- The lid of a breather: it covers the hollow filler cap of an oil-filled pump, lets air through and keeps spray out.
- Datum: the cap's flat top, on its axis.
- Cap: ABS, with a round recess 36 mm in diameter and 6.5 mm deep. The wall round the recess is 41 mm across.
- The cap's own breather hole is 9 mm off the axis, at the bottom of the recess and stem; the lid's opening must not line up with it.
- It is never taken off again and must not come loose in handling.
- Room above the cap: 20 mm.
- Oil mist inside, water and detergent outside; no pressure.
- 5,000 a year.

A permanent joint to an ABS cap suggests ABS again, welded by ultrasound. The spigot is 36.8 mm in diameter, 0.4 mm a side larger than the recess, and that overlap melts into a shear joint. A shear joint of this diameter wants about that much. An error of 0.1 mm on each of the two moulded diameters can take 0.1 mm a side, which would use up all of an overlap of 0.1 mm but leaves 0.3 mm of this one. The spigot's end tapers in to 35.4 mm, so it enters the recess and the lid finds its place before welding. The spigot is 4.5 mm long and stops 2 mm short of the recess floor.

The outside is a low dome, 4.5 mm high with its 2 mm rim, so water runs off. A 2 mm vent sits at the crown, on the axis and thus 9 mm from the cap's breather hole. As a plain hole it would let in a jet from straight above, and the water would then drain through the breather hole into the oil. So the vent is raised in a tube 6 mm across and 6 mm high, and an ABS hood is welded over it. The hood is a cup 14 mm across inside, on three feet that hold its edge 2 mm above the crown and its roof 2 mm above the tube. Air rises 4 mm inside the hood before it reaches the vent, so no jet has a straight way in, and water runs off between the feet. With a roof 2 mm thick the hood ends 14.5 mm above the cap, within the 20 mm. It stands 10 mm above the crown and makes the pump that much taller, so the pump's designer is asked to add 10 mm to its overall height. The first lids want a spray test from all sides. The rim is 41 mm wide and covers the wall round the recess.

Lid and hood are injection moulded apart, since in one piece they would have an undercut. The lid parts under the rim and the hood at its edge. This takes a second mould and a second weld. The hood is welded on first, while an anvil can hold the crown from below, and the horn that then welds the lid to the cap is a ring that clears the hood. The crown is 2 mm thick, the spigot 1.6 mm and thinner at its tip. The program draws the lid with its hood on.

CAD program (CadQuery, mm):

```python
"""Vent dome, with its hood welded on."""

import math

import cadquery as cq

DOME_D = 41
DOME_RIM = 2
DOME_H = 4.5
VENT_D = 2
CAP_RECESS = 36
DOME_WALL = 2
DOME_SPIGOT = 5
TUBE_D = 6
TUBE_H = 6
HOOD_BORE = 14
HOOD_GAP = 2  # under the hood's edge, and between tube and roof


def crown_middle(top, foot):
    """The middle of the arc that leaves top level and falls to foot."""
    dx, drop = foot[0] - top[0], top[1] - foot[1]
    radius = (dx**2 + drop**2) / (2 * drop)
    angle = math.atan2(drop, dx)
    return (top[0] + radius * math.sin(angle), top[1] - radius * (1 - math.cos(angle)))


r, spigot = DOME_D / 2, CAP_RECESS / 2 + 0.4  # a shear joint, which melts in the ultrasonic weld
tip = CAP_RECESS / 2 - 0.3  # enters the recess before the weld
tube_top = DOME_H + TUBE_H
outer_top, outer_foot = (TUBE_D / 2, DOME_H), (r - 0.1, DOME_RIM)
inner_top, inner_foot = (VENT_D / 2, DOME_H - DOME_WALL), (tip - 1, 1)

section = (
    cq.Sketch()
    .arc(outer_top, crown_middle(outer_top, outer_foot), outer_foot)
    .segment(outer_foot, (r, 0))
    .segment((r, 0), (spigot, 0))
    .segment((spigot, 0), (spigot, 2 - DOME_SPIGOT))
    .segment((spigot, 2 - DOME_SPIGOT), (tip, 0.5 - DOME_SPIGOT))
    .segment((tip, 0.5 - DOME_SPIGOT), (tip - 0.8, 0.5 - DOME_SPIGOT))
    .segment((tip - 0.8, 0.5 - DOME_SPIGOT), inner_foot)
    .arc(inner_foot, crown_middle(inner_top, inner_foot), inner_top)
    .segment(inner_top, (VENT_D / 2, tube_top))
    .segment((VENT_D / 2, tube_top), (TUBE_D / 2 - 0.1, tube_top))
    .segment((TUBE_D / 2 - 0.1, tube_top), outer_top)
    .assemble()
    .vertices(cq.selectors.NearestToPointSelector((r, DOME_RIM, 0)))
    .fillet(1.2)
    .reset()
)

dome = cq.Workplane("XZ").placeSketch(section).revolve(360, (0, 0, 0), (0, 1, 0))

hood_r, edge, roof = HOOD_BORE / 2 + DOME_WALL, DOME_H + HOOD_GAP, tube_top + HOOD_GAP
hood = (
    cq.Workplane("XZ")
    .polyline([(0, roof), (HOOD_BORE / 2 - 0.1, roof), (HOOD_BORE / 2, edge),
               (hood_r, edge), (hood_r - 0.1, roof + DOME_WALL), (0, roof + DOME_WALL)])
    .close()
    .revolve(360, (0, 0, 0), (0, 1, 0))
)
feet = (  # their ends melt about 0.3 into the crown
    cq.Workplane("XY", origin=(0, 0, DOME_H - 0.5))
    .polarArray(hood_r - DOME_WALL / 2, 0, 360, 3)
    .rect(DOME_WALL - 0.4, 3)
    .extrude(HOOD_GAP + 1)
)

result = dome.union(feet).union(hood)
```
